The stay that stops a cabinet door has two joints, and one bush design is to serve both, 4,000 a year, without grease in a dusty room at 40 °C. At the first it sits on an M4 stud, whose weld collar is 5.5 across and 0.8 high, and a steel arm 4 thick with an 8.2 mm eye must turn on it freely while a 12 mm washer and a nut are tight; at the second an M4 screw clamps it to the arm's other end, and it slides along an 8.6 mm slot in 2 mm steel, which it must not leave although the door's height varies by 1 mm either way. A 50 N push on the open door's edge loads each joint sideways with 50 x 391/64 = 305 N.

One bush has to be a pivot at one end of the arm and a runner at the other. I turn it from free-cutting brass, which slides on steel without grease and needs no coat.

The shank is 8 mm, with 0.2 play in the eye and 0.6 in the slot. Its 4.2 mm length serves both places. The nut clamps the bush and not the arm, which keeps 0.2 of end play; in the slot, the 2 mm sheet has 2.2 mm to float as the door's height varies. At the slot the pressure is 305 / (8 x 2) = 19 MPa, which is little for brass.

The flange is 1.5 thick and 14 across, the bar's own diameter, and laps the slot by 2.7 mm on each side, so the runner can't slip out. A recess in its face, 6 wide and 1 deep, clears the stud's weld collar, on which it would rock. The bore is 4.3.

The part in CadQuery (millimetres):

```python
"""Stay bush. The recess in its flange clears a stud's weld."""

import cadquery as cq

STAY_THICK = 4
STAY_PLAY = 0.2
BUSH, BUSH_BORE, BUSH_FLANGE, BUSH_SEAT, BUSH_RECESS = 8, 4.3, 14, 1.5, (6, 1)
BUSH_LENGTH = BUSH_SEAT + STAY_THICK + STAY_PLAY

bush = (
    cq.Workplane("XY")
    .circle(BUSH_FLANGE / 2)
    .extrude(BUSH_SEAT)
    .faces(">Z")
    .workplane()
    .circle(BUSH / 2)
    .extrude(BUSH_LENGTH - BUSH_SEAT)
    .faces("<Z")
    .workplane()
    .cboreHole(BUSH_BORE, *BUSH_RECESS)
)

result = bush
```
